A laser beam reaches a sorter's chamber through open air from the right. This part encloses it outside the wall, so that no hand or sleeve gets into it.

- It stands on an aluminium flange plate, 73 wide, 65 high and 6 thick, with a 30 mm hole in its middle and screw heads 7 in diameter at ±28 across and ±24 up.
- The beam is level, up to 3 wide, and leaves the hole's middle at 22.5° to the plate's normal, in the horizontal plane.
- At least 190 mm of beam is to be covered, measured from the plate.
- Someone may lean on the free end with 50 N.
- No light may leak at the plate.
- 60 a year.

Stock tube does this with two saw cuts. I take 6061, 40 in diameter with a 2 mm wall, and cut it 214 long on its axis. One end is square and the other mitred at 22.5° to lie flat on the plate.

The mitred end is an ellipse, 43.3 × 40 outside and 39 × 36 inside. It surrounds the 30 mm hole and stays clear of the four screw heads. A TIG weld all round closes the joint to light, and the pair is painted afterwards.

Leaning on the end gives 50 N × 214 mm = 10.7 N·m at the weld. With a section modulus of 2,160 mm³ that is 5 MPa, far below what welded 6061 bears.

The model, in build123d:

```python
"""Right beam tube."""

from math import cos, radians, sin
from types import SimpleNamespace as Sizes
from build123d import *

SKEW = 22.5  # between the beam and the plate's normal
RIGHT_TUBE = Sizes(d=40, wall=2, length=214)
CUT = Mode.SUBTRACT
STANDING = (Align.CENTER, Align.CENTER, Align.MIN)


def rod(places, d, span, mode=Mode.ADD):
    with Locations([place * Pos(0, 0, min(span)) for place in places]):
        Cylinder(d / 2, abs(span[1] - span[0]), align=STANDING, mode=mode)


ORIGIN = [Location()]


def beam_tube(tube):
    """Along z from the middle of its mitred end."""
    rod(ORIGIN, tube.d, (-tube.d, tube.length))
    rod(ORIGIN, tube.d - 2 * tube.wall, (-tube.d, tube.length), CUT)
    split(bisect_by=Plane((0, 0, 0), z_dir=(-sin(radians(SKEW)), 0, cos(radians(SKEW)))))


with BuildPart() as tube:
    beam_tube(RIGHT_TUBE)

result = tube.part
```
